One part is wanted for three places on a small forklift's mast: pivoting foot, top tie and sliding fork carriage. That makes 1,500 a year.

- Rails: two upright strips, 16 mm wide and 52 mm apart over their outer faces. An M4 screw through each rail joins it to the part.
- Datum: the line through those two screws.
- Foot: one central M4 screw fixes it to a flat nose plate. A cab bar lies 10 mm behind that plate's face, with its top edge 42 mm above the datum. The mast must lean back at least 15 degrees before a rail meets the bar.
- Carriage: one central M4 screw holds the fork angle.
- The rails' end screws are 125 mm apart, and the carriage needs at least 80 mm of travel between foot and tie.
- Load: the foot hinge slips at 0.9 N m; carriage screws clamp with 2,500 N each.

Foot, tie and carriage all span the same two rails, and the foot and the carriage also need a flat seat with one screw. A single U serves all three, which saves two drawings and two bending set-ups; at the tie, the hole in the back stays empty. It is laser cut from 2 mm 5052-H32, folded twice and anodised.

It measures 56 mm over the ears, so they fit against the rails' outer faces. The strip is 15 mm wide. Half the foot, half the tie and the carriage itself then take 30 mm of the 125 mm between end screws, which leaves 95 mm of travel.

The ear holes are 17 mm from the back. At the foot, that puts the pivot 27 mm ahead of the cab bar, and the rails lean back 23.5 degrees before they touch it.

Ear holes are 4.3 mm, closer than the 4.5 mm hole in the back, because play at the rails shows as wobble at the fork tips. The ears have fully rounded ends.

CAD program (build123d, mm):

```python
"""Mast bracket. The mast's foot, its top tie and the fork carriage."""

from collections import namedtuple
from build123d import *

T = 2
BEND_R = 2
HOLE = 4.5  # M4 clearance
BEND_OUT = BEND_R + T
MAST_W = 56
STRAP_W = 15
STRAP_EAR = 17
STRAP_TIP = 9
PIVOT_HOLE = 4.3
Channel = namedtuple("Channel", "span width ear tip corner holes hole", defaults=((0,), HOLE))
MAST_BRACKET = Channel(MAST_W, STRAP_W, STRAP_EAR, STRAP_TIP, STRAP_W / 2, hole=PIVOT_HOLE)


def channel(c):
    """The back lies on z = 0 and the ears stand up."""
    height = c.ear + c.tip
    with BuildPart() as strip:
        with BuildSketch(Plane.XZ):
            with Locations((0, height)):
                RectangleRounded(c.span, 2 * height, BEND_OUT)
                RectangleRounded(c.span - 2 * T, 2 * (height - T), BEND_R, mode=Mode.SUBTRACT)
        extrude(amount=c.width / 2, both=True)
        with BuildSketch(Plane.YZ):
            if 2 * c.corner == c.width:
                SlotOverall(2 * height, c.width, rotation=90)
            else:
                RectangleRounded(c.width, 2 * height, c.corner)
            for y in c.holes:
                with Locations((y, c.ear)):
                    Circle(c.hole / 2, mode=Mode.SUBTRACT)
        extrude(amount=c.span, both=True, mode=Mode.INTERSECT)
    return strip.part


with BuildPart() as bracket:
    add(channel(MAST_BRACKET))
    Hole(HOLE / 2)

result = bracket.part
```
